- Holds a round post upright beside a slotted profile, and lets a fitter set both post and distance by hand.
- Datum: the profile's front face, z = 0, and the post's axis.
- Profile 25 mm wide. Its middle must be able to lie anywhere from 25 to 75 mm from the post's axis.
- Two M4 screws, 13 mm apart along the profile, go into a channel nut. A washer of 23 x 9 x 3 mm lies under their heads.
- Post 13.93 mm across; it must turn and slide when slack, and stay put when tight.
- Load: 50 N sideways in any direction, up to 225 mm above the datum.
- Re-set many times in its life, with hand keys, at 3 N m for an M4.
- 1,140 a year.

A flat tongue with two slots gives the 50 mm of setting, and a slit eye at its end grips the post. The tongue is 6 mm thick and 23 mm wide. Where the two 4.5 mm slots cut it, 14 mm remains. The 50 N at 225 mm bends it with 11.3 N m, or 11,300 / (14 x 6² / 6) = 134 MPa. Along the profile the same 11.3 N m twists it, which is worse. The 8.5 mm strip between the slots can carry that alone, at 11,300 / (0.23 x 8.5 x 6²) = 161 MPa of shear; 7075-T6 yields in shear at about 290 MPa. I take 7075 for that, and for the pinch screw's thread, which is tightened at every setting.

The eye is 12 mm long. Half of it hangs below the tongue, beside the profile, and at the nearest setting it clears the profile by 1.5 mm. The M4 pinch screw sits 12 mm from the post's axis and closes a 1.2 mm slit; its thread is more than 10 mm long. The outline, slots, bore and screw hole are all milled from bar, so no tool has to be paid for.

The part in CadQuery (millimetres):

```python
"""Arm bracket."""

import math
import cadquery as cq

LEAD_IN = 0.5
CARBIDE = 140
PITCH = {3: 0.5, 4: 0.7, 5: 0.8, 6: 1.0}
CLEAR = {3: 3.4, 4: 4.5, 5: 5.5, 6: 6.6}
POST_D = 14


class Bracket:
    width = 23
    bore = POST_D
    eye = 11  # half the eye's length along the tongue
    lug = 18  # from the bore's centre to the slit side
    pinch = 4
    pinch_at = 12
    slots = 13  # between the two slots
    near = 25  # the slots' ends, from the bore's centre
    far = 75
    tail = 81


TONGUE_T, EYE_T, BRACKET_R, SLIT, PINCH_RUNOUT = 6, 12, 3.5, 1.2, 2


def core_depth(size, depth):
    return depth + 2 * PITCH[size]


def outline(points, bottom, height):
    """A plate through points; a third number rounds that corner."""
    plate = cq.Workplane("XY", origin=(0, 0, bottom)).polyline([p[:2] for p in points]).close().extrude(height)
    for x, y, radius in (p for p in points if len(p) == 3):
        corner = cq.selectors.NearestToPointSelector((x, y, bottom + height / 2))
        plate = plate.edges("|Z").edges(corner).fillet(radius)
    return plate


def bracket_outline(b, bottom, height):
    half = b.width / 2
    return outline([(-b.lug, -b.eye, 1.5), (half, -b.eye, b.eye - 2), (half, b.tail, BRACKET_R), (-half, b.tail, BRACKET_R),
                    (-half, b.eye, BRACKET_R), (-b.lug, b.eye, 1)], bottom, height)


def pinch_hole(b):
    """The pinch screw's clearance hole, then its blind metric thread with the core hole."""
    clear, thread, core = CLEAR[b.pinch] / 2, b.pinch / 2, (b.pinch - PITCH[b.pinch]) / 2
    depth = b.eye + PINCH_RUNOUT
    end = core_depth(b.pinch, depth)
    tip = end + core / math.tan(math.radians(CARBIDE / 2))
    return (
        cq.Workplane("YZ", origin=(-b.pinch_at, 0, 0))
        .polyline([(-b.eye, 0), (-b.eye, clear), (0, clear), (0, thread), (depth, thread), (depth, core), (end, core), (tip, 0)])
        .close()
        .revolve(360, (0, 0, 0), (1, 0, 0))
    )


b = Bracket

low = TONGUE_T - EYE_T
below_tongue = cq.Workplane("XY").box(2 * b.lug, b.tail, EYE_T, centered=(True, False, False)).translate((0, b.eye, -EYE_T))
slit = cq.Workplane("XY").box(b.lug, SLIT, EYE_T).translate((-b.lug / 2, 0, 0))

result = (
    bracket_outline(b, low, EYE_T)
    .cut(below_tongue)
    .faces(">Z").workplane(origin=(0, 0, 0))
    .hole(b.bore)
    .faces(">Z").edges(cq.selectors.NearestToPointSelector((0, 0, TONGUE_T)))
    .chamfer(LEAD_IN)
    .faces(">Z").workplane(origin=(0, 0, 0))
    .pushPoints([(side * b.slots / 2, (b.near + b.far) / 2) for side in (-1, 1)])
    .slot2D(b.far - b.near + CLEAR[4], CLEAR[4], 90)
    .cutThruAll()
    .cut(pinch_hole(b))
    .cut(slit)
)
```
